Air must not leak past a pipette's 9 mm piston as it slides 19 mm, though the suction is only that of a 60 mm water column, about 600 Pa; drag matters more, since a mere 4.5 N returns the piston. The part that runs on the piston sits in a chamber of the barrel, 12.3 mm in bore, whose floor at z = 0 is open to 9.7 mm; a washer bored 9.3 mm closes it at z = 2.6, and a 9.5 x 1.5 mm O-ring in the same chamber seals against the barrel and presses the part inward. It is autoclaved at 121 °C, and 30,000 are needed a year.

Rubber on the piston would drag more, and only 4.5 N returns it, so the piston slides in a thin PTFE lip instead. PTFE has very low friction and bears the autoclave, but it creeps, so it needs the rubber behind it to keep it on the piston.

The lip is bored 8.96 mm and is stretched 0.04 mm by the piston. Its wall is only 0.47 mm, thin enough to follow the O-ring's pressure. Outside it measures 9.9 mm, which leaves the O-ring a 1.2 mm gap; the cord, 1.47 mm after stretching, is squeezed by (1.47 - 1.2) / 1.47 = 18%.

A flange 12.1 mm across and 0.6 mm thick stands on the chamber's floor and carries the O-ring. The full height of 2.6 mm reaches the washer, so the moving piston cannot drag the lip up or down. Bore, lip and flange are turned in one chucking, which keeps the thin wall even all round.

CAD program (build123d, mm):

```python
"""Seal sleeve. It stands on its flange; the thin lip is stretched over the piston, and the O-ring keeps it there."""

from build123d import *

play = 0.1
piston_d = 9
seal_h = 2.6
seal_bore = piston_d - 0.04
seal_relief = (0.2, 0.5)
lip_d = 9.9
lip_h = 2
gland_d = 12.3


def profile(points, base=0):
    """Half section through (radius, height) points; a third number rounds that corner."""
    with BuildSketch(Plane.XZ) as half:
        Polygon(*[(r, z - base) for r, z, *_ in points], align=None)
        for r, z, radius in (p for p in points if len(p) == 3):
            fillet(half.vertices().sort_by_distance((r, z - base))[0], radius)
    return half.sketch


r, rim, flange = seal_bore / 2, gland_d / 2 - play, seal_h - lip_h
with BuildPart() as sleeve:
    revolve(profile([(r, seal_relief[1]), (r + seal_relief[0], 0), (rim, 0), (rim, flange), (lip_d / 2, flange), (lip_d / 2, seal_h), (r, seal_h)]))

result = sleeve.part
```
